A pad on the front of each thigh keeps an exoskeleton's leg strut moving with the wearer's leg. It guides only; the carried load bypasses it. It is strapped on with 38 mm webbing, which must thread through on both sides, above and below, over a thigh of about 100 mm radius. At its front an aluminium height adjuster with a flat base 18 mm wide is screwed on by two M4 screws on the centre line, 17 mm above and 5 mm below the adjuster's datum; they are undone when the adjuster is serviced. The pad meets sweat, rain and mud, and 300 are wanted a year, for left and right legs.

A curved shell with many slots, 300 a year, suits powder printing in PA12: no mould, and the material puts up with sweat and rain. The shape is symmetric from side to side, so one pad fits either leg.

It covers about 130 × 131 mm. The inside radius is 98 mm. Most of the shell is 2 mm thick, with a 3.5 mm rim round the edge and a rib across, 6 mm wide and as thick as the rim, so that it flexes a little but keeps its shape. A 16 mm wide spine runs down the middle and thickens to a flat boss of 28 × 36 mm under the adjuster.

The boss is 7 mm thick at its centre, enough for 6 mm heat-set M4 inserts, which survive repeated servicing better than threads in plastic. Eight slots, 4.4 mm wide, take the webbing. The upper ones are 42 mm long. The two outer lower ones are only 37 mm, because the outline narrows there, and the tape gathers slightly in them.

The model, in CadQuery:

```python
"""Thigh pad."""

import math
import cadquery as cq

INSERT_D = 5
BLOCK_SCREWS = (-17, 5)
PAD_R, PAD_T, PAD_SPINE, PAD_SLOTS = 100, 2, 5, (15, 29.5)


def both_sides(half):
    """Corners of an outline that is symmetric about x = 0."""
    return [*half, *((-c[0], *c[1:]) for c in reversed(half) if c[0])]


def prism(corners, low, high):
    """A prism from corners (x, y, radius)."""
    points, ends = [cq.Vector(x, y) for x, y, _ in corners], []
    for k, (_, _, radius) in enumerate(corners):
        here = points[k]
        back, on = (points[k - 1] - here).normalized(), (points[(k + 1) % len(points)] - here).normalized()
        half = back.getAngle(on) / 2
        cut = radius / math.tan(half)
        middle = here + (back + on).normalized() * (radius / math.sin(half) - radius)
        ends.append((here + back * cut, middle, here + on * cut))
    outline = cq.Workplane("XY", origin=(0, 0, low)).moveTo(ends[-1][2].x, ends[-1][2].y)
    for start, middle, end in ends:
        outline = outline.lineTo(start.x, start.y).threePointArc(middle, end)
    return outline.close().extrude(high - low)


def box(x0, x1, y0, y1, low, high, radius):
    """A box with rounded upright edges."""
    return (
        cq.Workplane("XY", origin=(x0, y0, low))
        .box(x1 - x0, y1 - y0, high - low, centered=False)
        .edges("|Z")
        .fillet(radius)
    )


def barrel(radius, axis_z):
    return cq.Workplane("XZ", origin=(0, 200, axis_z)).circle(radius).extrude(400)


PAD_OUTLINE = both_sides([(48, -62, 42), (65, -18, 40), (63, 64, 22), (0, 69, 200)])
FIELD_OUTLINE = both_sides([(44, -55, 36), (59, -16, 36), (58, 58, 17), (0, 62, 200)])


def make_thigh_pad():
    """z = 0 is the face of the boss, which carries the adjuster; the rest of the spine lies 1.5 mm lower."""
    axis_z = -PAD_SPINE - PAD_R
    part = prism(PAD_OUTLINE, -50, 0).intersect(barrel(PAD_R + 1.5, axis_z))

    # two sunken fields, with a rib between them from y = 3 to y = 9
    rib = cq.Workplane("XY", origin=(0, 6, -25)).box(200, 6, 60)
    part = part.cut(prism(FIELD_OUTLINE, -50, 0).cut(barrel(PAD_R, axis_z)).cut(rib))

    # spine and boss
    part = part.union(box(-8, 8, -63, 66, -10, -1.5, 2))
    part = part.union(box(-14, 14, -12, 24, -10, 0, 3))
    part = part.cut(barrel(PAD_R - PAD_T, axis_z))

    for side in (1, -1):
        for angle, low in zip(PAD_SLOTS, (-47, -38)):
            for y0, y1 in ((12, 54), (low, -1)):  # for 38 mm webbing
                slot = box(-2.2, 2.2, y0, y1, PAD_R - 10, PAD_R + 5, 2)
                part = part.cut(slot.rotate((0, 0, 0), (0, 1, 0), side * angle).translate((0, 0, axis_z)))
    for y in (-56, -46, -36, -26, 32, 42, 52):
        part = part.cut(box(-4, 4, y - 1.5, y + 1.5, -3, 0, 1))

    # holes that are printed with the piece
    inserts = cq.Workplane("XY").pushPoints([(0, -x) for x in BLOCK_SCREWS]).circle(INSERT_D / 2).extrude(-9)
    return part.cut(inserts)


result = make_thigh_pad()
```
